- Keeps the thin rear shell of a drone's centre fuselage in shape where it would otherwise be unsupported.
- Datum: centreline at seam height.
- Shell at this station: 99 mm wide outside, 58 mm above the seam and 84 mm below, wall 1.4 mm. The lower half is bonded to the part; the upper half is a lid that lifts off.
- The lower shell's edge lip has a gap 3.2 mm wide on each side for the part.
- Four carbon strips, 6 × 1 mm, run lengthwise against the inside of the shell: one on each side 14 mm below the seam, and one 22 mm to each side of centre along the bottom.
- Two servo leads must pass, with plugs that need 16 × 8 mm of room.
- The next supports are 170 mm ahead and 150 mm behind.
- Tail load: 23 N up or down, 290 mm behind.
- 12 a year.

This is a stiffener whose only demand is to keep an oval from going flat. A flat ring does that. Birch plywood cut by laser is light, bonds well to the shell and needs no tool at 12 a year.

It is 3 mm thick, so it drops into the 3.2 mm gaps in the lip, which locate it along the fuselage. The outline stands 0.15 mm inside the wall for adhesive.

The ring is about 9.5 mm wide. This leaves an opening of roughly 77 × 120 mm, through which leads and plugs pass without a grommet. The 23 N tail load runs along the shell and strips, so the ring is sized for handling and stiffness.

Four notches leave 0.5 mm round the carbon strips, which are threaded through after the ring is bonded. Behind each notch about 8 mm of wood remains.

The part in OpenSCAD (millimetres):

```openscad
// Centre frame rear.

$fn = 360;

WALL = 1.4;
BOND = 0.15;
// Stations along the hull: y, half width, height, depth
CENTRE = [
    [-995, 5, 11, 11], [-900, 27, 31, 36], [-700, 46, 53, 76],
    [-400, 60, 72, 110], [-100, 63, 78, 122], [220, 63, 73, 120],
    [450, 52, 58, 108], [580, 40, 47, 92], [668, 28, 38, 66]
];
FULL_TOP = 3.2;
FULL_BOTTOM = 3.3;
PLY = 3;
FRAME_Y = -640;
FRAME_INSET = 11;
LONGERON = [6, 1];
SIDE_DOWN = 0.17;  // side longerons, as a share of the depth
BILGE_OUT = 0.45;  // bilge longerons, as a share of the half width
ROOM = 0.5;        // round a longeron in its notch
eps = 0.01;

function rate(rows, k) =
    let (d = rows[k + 1] - rows[k]) d / d[0];

function slope(rows, k) =
    k == 0 ? rate(rows, 0) :
    k == len(rows) - 1 ? rate(rows, k - 1) :
    let (a = rate(rows, k - 1), b = rate(rows, k))
    [for (i = [0 : len(a) - 1]) a[i] * b[i] > 0 ? 2 * a[i] * b[i] / (a[i] + b[i]) : 0];

// The sizes at one station, on curves through the rows that never overshoot them.
function blend(rows, at) =
    let (
        k = len([for (r = rows) if (r[0] <= at) r]) - 1,
        h = rows[k + 1][0] - rows[k][0],
        t = (at - rows[k][0]) / h
    )
    (1 + 2 * t) * pow(1 - t, 2) * rows[k]
    + t * pow(1 - t, 2) * h * slope(rows, k)
    + t * t * (3 - 2 * t) * rows[k + 1]
    + t * t * (t - 1) * h * slope(rows, k + 1);

// Half width, height and depth at y, that far inside the paint.
function hull_sizes(y, inset = 0) =
    let (sizes = blend(CENTRE, y), ahead = blend(CENTRE, y + 1))
    [for (i = [1 : 3]) sizes[i] - inset * norm([1, ahead[i] - sizes[i]])];

// Half width at a height z below the seam.
function hull_width(y, z, inset = 0) =
    let (s = hull_sizes(y, inset))
    s[0] * pow(1 - pow(abs(z / s[2]), FULL_BOTTOM), 1 / FULL_BOTTOM);

// Height of the bottom at x.
function hull_height(y, x, inset = 0) =
    let (s = hull_sizes(y, inset))
    -s[2] * pow(1 - pow(abs(x / s[0]), FULL_BOTTOM), 1 / FULL_BOTTOM);

// The outline at y: half a superellipse above the seam and half below.
module hull_section(y, inset = 0) {
    s = hull_sizes(y, inset);
    polygon([
        for (i = [0 : $fn - 1])
            let (
                t = i * 360 / $fn,
                above = t < 180,
                full = above ? FULL_TOP : FULL_BOTTOM,
                high = above ? s[1] : -s[2]
            )
            [s[0] * sign(cos(t)) * pow(abs(cos(t)), 2 / full),
             high * pow(abs(sin(t)), 2 / full)]
    ]);
}

// The room inside the hull at a frame, from the smaller of its two faces.
module frame_face(y, inset) {
    hull_section(y - PLY / 2, inset);
}

module longeron_notches(y) {
    s = hull_sizes(y);
    half = LONGERON[0] / 2 + ROOM;
    outer = WALL - ROOM;
    inner = WALL + BOND + LONGERON[1] + ROOM;
    rims = [[-half, outer], [half, outer], [half, inner], [-half, inner]];

    for (side = [0, 1])
        mirror([side, 0]) {
            polygon([
                for (r = rims)
                    let (z = r[0] - SIDE_DOWN * s[2])
                    [hull_width(y, z, r[1]), z]
            ]);
            polygon([
                for (r = rims)
                    let (x = BILGE_OUT * s[0] + r[0])
                    [x, hull_height(y, x, r[1])]
            ]);
        }
}

// The frame lies across the fuselage.
rotate([90, 0, 0])
    linear_extrude(PLY, center = true)
        difference() {
            frame_face(FRAME_Y, WALL + BOND);
            frame_face(FRAME_Y, FRAME_INSET);
            longeron_notches(FRAME_Y);
        }
```
